The detector's 55 light-sensing tubes stand on soft optical gel that never sets. This part presses them down from behind at any angle of the head.

- Datum: middle of the tube field.
- 49 tubes, 76 mm across with a 48 mm base behind, weigh 280 g each. They stand in nine rows 66.7 mm apart, alternately five and six to a row at 77 mm pitch; the middle row has five.
- 6 tubes, 51 mm across with a 30 mm base, weigh 160 g each and stand at 0 and ±133.4 mm, 218 mm to either side.
- A flat aluminium plate, 10 mm thick with holes of 50 and 32 mm for the bases, lies 8 mm behind the tubes' shoulders, on four posts 12 mm across at ±295, ±222 mm. It must not bow.
- Room: 628 × 488 mm.
- 120 a year.

The tubes differ slightly in length and glass must not be forced, so the load has to come from something soft. A sheet of open-cell polyurethane foam does it in one piece. It is 12 mm thick when free and squeezed by a third into the 8 mm gap, where it gives 3 kPa.

A large tube's shoulder, 76 mm less the 48 mm base, has 2,727 mm² and so gets 8 N, three times its weight. A small one gets about 4 N. Together that is 425 N on the plate.

Between posts 590 mm apart, a solid plate of 484 × 10 mm would sag 5 × 425 × 590³ / (384 × 70,000 × 40,333) = 0.4 mm. The holes and the bend across the short side bring that to about 1 mm, so the plate as drawn bows, which it must not. The middle tubes keep 3 of the 4 mm squeeze and about 6 N, still twice their weight. The plate must change: pressed beforehand to a crown of 1 mm toward the tubes, it is pushed flat by the foam, and the middle tubes get their full 4 mm and 8 N. A foam of 10 kPa would bow the plate by about 3 mm, and is too firm.

The holes are 46.5 and 29 mm, slightly under the bases, so the mat grips them while the plate goes on. Four 16 mm holes clear the posts. The outline of 624 × 484 mm leaves 2 mm all round.

With 59 holes in a soft sheet, a steel-rule die cuts everything in one stroke.

CAD program (FreeCAD, mm):

```python
"""Tube mat."""

import math
import FreeCAD as App
import Part
from FreeCAD import Vector

CAN = (628, 488)
CAN_LUGS = (295, 222)
TUBE_PITCH = 77
BIG_TUBE = (76, 48)
SMALL_TUBE = (51, 30)
TUBE_ROW = TUBE_PITCH * math.sqrt(3) / 2
BIG_TUBES = [(k * TUBE_ROW, (j - (4 + k % 2) / 2) * TUBE_PITCH) for k in range(-4, 5) for j in range(5 + k % 2)]
SMALL_TUBES = [(k * TUBE_ROW, s * 218) for k in (-2, 0, 2) for s in (-1, 1)]
MAT_FREE = 12


def four(a, b):
    return [(u, v) for u in (-a, a) for v in (-b, b)]


def holes(points, d):
    return [Part.makeCylinder(d / 2, MAT_FREE, Vector(x, y, 0)) for x, y in points]


def oblong(w, h, r):
    box = Part.makeBox(w, h, MAT_FREE, Vector(-w / 2, -h / 2, 0))
    corners = [e for e in box.Edges if e.BoundBox.ZLength > MAT_FREE / 2]
    return box.makeFillet(r, corners)


mat = oblong(CAN[0] - 4, CAN[1] - 4, 10)
mat = mat.cut(
    holes(BIG_TUBES, BIG_TUBE[1] - 1.5)
    + holes(SMALL_TUBES, SMALL_TUBE[1] - 1)
    + holes(four(*CAN_LUGS), 16)
)

result = mat
Part.show(result)
```
